Each terminal box of our flameproof motor needs a small caution plate next to its warning plate. Two boxes to a motor and 500 motors make 1,000 a year.

It lies on top of a cast rib that is 34 mm wide with rounded edges, and crowned across its width to a radius of 60 mm. Along the crest the free length is 24 mm, starting at the warning plate's edge. Two grooved pins hold it, with 2 mm shanks and 3.5 mm heads. They stand 10 mm from that edge, 8.5° each side of the crest, square to the crown. The text must survive solvent and wiping, and hands pass over the plate whenever a box is lifted.

A flat plate would rock on the crest and stand off at the pins, so this one is rolled to the rib's own 60 mm radius. Aluminium 5052 in 0.5 mm sheet bends to that easily, and does not rust where wiping has worn it.

It is 18 mm along the rib and 25 across. With the pins in the middle of its length, it starts 1 mm from the warning plate and stays on the crown, inside the rounded edges.

The two holes are 2.3 mm, so there is 0.3 mm of play for pins driven into a casting, and the 3.5 mm heads still cover them. Corners have a 2 mm radius for the hands. Laser cutting needs no tool at this number; tumbling takes off the burr.

A blank plate would caution nobody, and solvent could take ink off. So the text is etched 0.1 mm deep into the flat sheet, where solvent can't dissolve it and wiping doesn't reach its floor; 0.4 mm of metal stays under it. The brief leaves the wording open. The plate reads "CAUTION KEEP BOX JOINT CLEAN", because lifting a box bares its flameproof joint, and grit or paint on those faces would hold the gap open. With capitals 2 mm high, the four lines take 12.2 mm across the rib, and the pin heads leave 14.4 mm between them.

The model, in build123d:

```python
"""Caution plate. The origin is the middle of its underside, on the rib's crest; x runs along the rib, and the warning plate's edge is at x = -10."""

from build123d import *

RIB_CROWN_R = 60
PLATE_THICK = 0.5
PLATE_CORNER_R = 2
WARNING_WIDE = 25
CAUTION_PLATE = (18, -68)  # length, and its middle's place along the rib from the axis of the box's foot; only the length is used here
WARNING_PIN_ANGLE = 8.5  # each side of the rib's crest
PIN_CLEARANCE_D = 2.3
CAUTION_TEXT = ("CAUTION", "KEEP BOX", "JOINT", "CLEAN")
TEXT_SIZE = 2.8  # capitals 2 high
TEXT_PITCH = 3.4  # from line to line
ETCH_DEEP = 0.1  # in the flat sheet, before it is rolled


def on_crown(angle, lift=0.0):
    """A place on the crowned top of the rib, seen from its crest."""
    return Pos(0, 0, -RIB_CROWN_R) * Rot(angle, 0, 0) * Pos(0, 0, RIB_CROWN_R + lift)


long = CAUTION_PLATE[0]

with BuildPart() as lettering:  # its floor follows the crown
    with BuildSketch():
        for k, line in enumerate(CAUTION_TEXT):
            with Locations((0, ((len(CAUTION_TEXT) - 1) / 2 - k) * TEXT_PITCH)):
                Text(line, TEXT_SIZE)
    extrude(amount=2 * PLATE_THICK)
    with Locations((0, 0, -RIB_CROWN_R)):
        Cylinder(RIB_CROWN_R + PLATE_THICK - ETCH_DEEP, long, rotation=(0, 90, 0), mode=Mode.SUBTRACT)

with BuildPart() as plate:
    with BuildSketch(Plane.YZ):
        with Locations((0, -RIB_CROWN_R)):
            Circle(RIB_CROWN_R + PLATE_THICK)
            Circle(RIB_CROWN_R, mode=Mode.SUBTRACT)
    extrude(amount=long / 2, both=True)
    with BuildSketch():
        RectangleRounded(long, WARNING_WIDE, PLATE_CORNER_R)
    extrude(amount=3, both=True, mode=Mode.INTERSECT)
    with Locations(*[on_crown(side * WARNING_PIN_ANGLE) for side in (-1, 1)]):
        Cylinder(PIN_CLEARANCE_D / 2, 3, mode=Mode.SUBTRACT)
    add(lettering.part, mode=Mode.SUBTRACT)

result = plate.part
```
